Background: the handle of a switched tap-off box turns two lock shafts through push-pull rods. The same crank goes on both shafts; on the first it takes the motion in from one rod and hands it on to the next.

Requirements, from the shaft's axis:
- Shaft 12 mm in diameter, with a 4 mm cross hole on the line midway between the two rod pivots.
- Rod pivots at 30 mm radius, 120 degrees apart. Each is a shoulder screw with an M6 thread 9 mm long.
- Both rods run across the front face. Behind the crank, 4 mm is free to a fixed bracket.
- It swings 90 degrees, with each rod never closer than 45 degrees to its arm's line.
- A forced handle gives 15 N m.
- Dry interior. 4,000 a year.

Two 18 mm wide arms on a 24 mm hub make a flat bell crank, which is laser cut from 8 mm S235. The thickness comes from the holes: the 4 mm cross hole through the hub keeps 2 mm of steel on either side, and M6 gets 8 mm of thread. The screws' tips then stand out 1 mm behind, 3 mm short of the bracket.

At 15 N m an arm takes 500 N across its end. Where it leaves the hub that is 500 x 18 / 432 mm³ = 21 MPa.

The bore is 12.1 mm, close on the shaft, because looseness there would add to the play of the rods. Bore, cross hole and both threads are drilled in one jig, which keeps the 120 degrees true. Then the crank is tumbled and zinc plated.

The model, in OpenSCAD:

```openscad
// Crank. A bell crank, pinned to a lock shaft. On the second shaft only one of its arms is used.

$fn = 96;

STRAP_W = 18;
CROSS_PIN = 4;
CRANK_R = 30;
CRANK_T = 8;
CRANK_HUB = 24;
CRANK_BORE = 12.1;
BELL = 120;
ARM_HOLE = 6;
eps = 0.01;

function toward(point, length, angle) =
    point + length * [cos(angle), sin(angle)];

module crank(arms) {
    linear_extrude(CRANK_T)
        difference() {
            union() {
                circle(d = CRANK_HUB);
                for (angle = arms)
                    hull() {
                        circle(d = STRAP_W);
                        translate(toward([0, 0], CRANK_R, angle))
                            circle(d = STRAP_W);
                    }
            }
            for (angle = arms)
                translate(toward([0, 0], CRANK_R, angle))
                    circle(d = ARM_HOLE);
        }
}

module bell() {
    difference() {
        crank([90 - BELL / 2, 90 + BELL / 2]);
        translate([0, 0, -eps])
            cylinder(d = CRANK_BORE, h = CRANK_T + 2 * eps);
        translate([0, 0, CRANK_T / 2])
            rotate([90, 0, 0])
                cylinder(d = CROSS_PIN, h = 2 * CRANK_HUB, center = true);
    }
}

bell();
```
